On the tail of a motor shaft, a resolver rotor is pressed home against a distance piece that rests on the inner ring of a ball bearing. From the bearing's rear face, the resolver has to start at 5 mm. The shaft is 7.99 mm there, but the bearing's 8.005 mm journal runs on for the first 0.5 mm. The inner ring is 12.2 mm across, and the piece turns at 4,000 rpm inside a fixed 13 mm hole. It sees only the hand press's push, and the chamber is dry. 1,500 are needed each year.

Only the length matters to the resolver, so this is a plain ring, 5 mm long, parted from brass bar. Brass C360 cuts cleanly, holds the length without grinding and needs no coating in a dry chamber.

The outside is 11.5 mm. It stays on the bearing's 12.2 mm inner ring, clear of the shield beside it, and leaves 0.75 mm all round in the fixed hole.

The bore is 8.1 mm, so the ring slips over the end of the bearing journal, which is 8.005 mm, and lands flat. It doesn't have to centre anything. Edges are broken by 0.3 mm inside and out, which still leaves about 34 mm² of flat face to take the push.

The part in build123d (millimetres):

```python
"""Resolver spacer."""

from build123d import *

EDGE = 0.3
REAR_BEARING, REAR_BEARING_X = (8, 22, 7), -86  # 608, floating
REAR_BEARING_END_X = REAR_BEARING_X - REAR_BEARING[2]
RESOLVER_X = -98
SPACER_D, SPACER_BORE = 11.5, 8.1


def half_section(points):
    """The section of a round piece from (radius, z) points."""
    with BuildSketch(Plane.XZ) as section:
        Polygon(*points, align=None)
    return section.sketch


SPACER_L = REAR_BEARING_END_X - RESOLVER_X
bore = SPACER_BORE
outside = SPACER_D
length = SPACER_L
inside_edge = EDGE
outside_edge = EDGE

a, b, i, o = bore / 2, outside / 2, inside_edge, outside_edge
with BuildPart() as ring:
    revolve(half_section([(a + i, 0), (b - o, 0), (b, o), (b, length - o), (b - o, length), (a + i, length), (a, length - i), (a, i)]))

result = ring.part
```
